Two foil-wrapped wire pairs are soldered to the end of a circuit board inside a cable plug, and something must hold them there so that their springiness and handling in assembly do not work on the joints; the cable's own pull is taken elsewhere. Measured from the board's rear edge, the pairs lie flat on the board, each 2.0 wide and 1.0 high with round sides, centred 2.2 to either side of the middle, and their drain wires leave the foil at 2.25. The housing leaves 10 mm of width and 4.4 mm of height over the board, moving parts come within 0.4 mm of its rear edge, the air is at 0 to 70 °C, and 100,000 plugs are built a year.

A small bridge glued to both board and pairs takes the wires' movement before it reaches the solder. I mould it in clear polycarbonate, PC V0, so the glue under it can be inspected.

It is 2.0 long and fits between the board's edge and the point where the drains leave the foil. Two open channels, 2.2 wide and 1.1 high at 2.2 from the middle, take the pairs, and their 0.6 corner radius follows the pairs' round sides. This gives 0.1 at the sides and top of each pair. In channels of the pairs' own 2.0 by 1.0, a pair slightly over size would be squeezed or hold the bridge off the board, and there would be no room for glue over it.

At 8.8 wide it has a 2.2 mm land between the channels and 1.1 outside each for glue. The height of 2.2 leaves a roof of 1.1, the same as the outer walls. The channels run straight through and open on the board side, so the mould needs no slides.

The part in CadQuery (millimetres):

```python
"""Pair former. Glued on the pairs and the board, it keeps strain off the solder.

z = 0 is the board's face; x = 0 is the former's middle, 1.2 in from the board's rear edge.
"""

import cadquery as cq

DRAFT = 1
CORE_D = 1
PLAY = 0.1  # at the sides and top of each pair, for its tolerance and the glue
PAIR_Y = 2.2
FORMER_L = 2
FORMER_W = 8.8
FORMER_H = 2.2


def former_room():
    return (
        cq.Workplane("XY")
        .pushPoints([(0, PAIR_Y), (0, -PAIR_Y)])
        .box(2 * FORMER_L, 2 * (CORE_D + PLAY), 2 * (CORE_D + PLAY))
        .edges("|X")
        .fillet(CORE_D / 2 + PLAY)
    )


outline = cq.Sketch().rect(FORMER_L, FORMER_W).vertices().fillet(0.4)

former = (
    cq.Workplane("XY")
    .placeSketch(outline)
    .extrude(FORMER_H, taper=DRAFT)
    .cut(former_room())
)

result = former
```
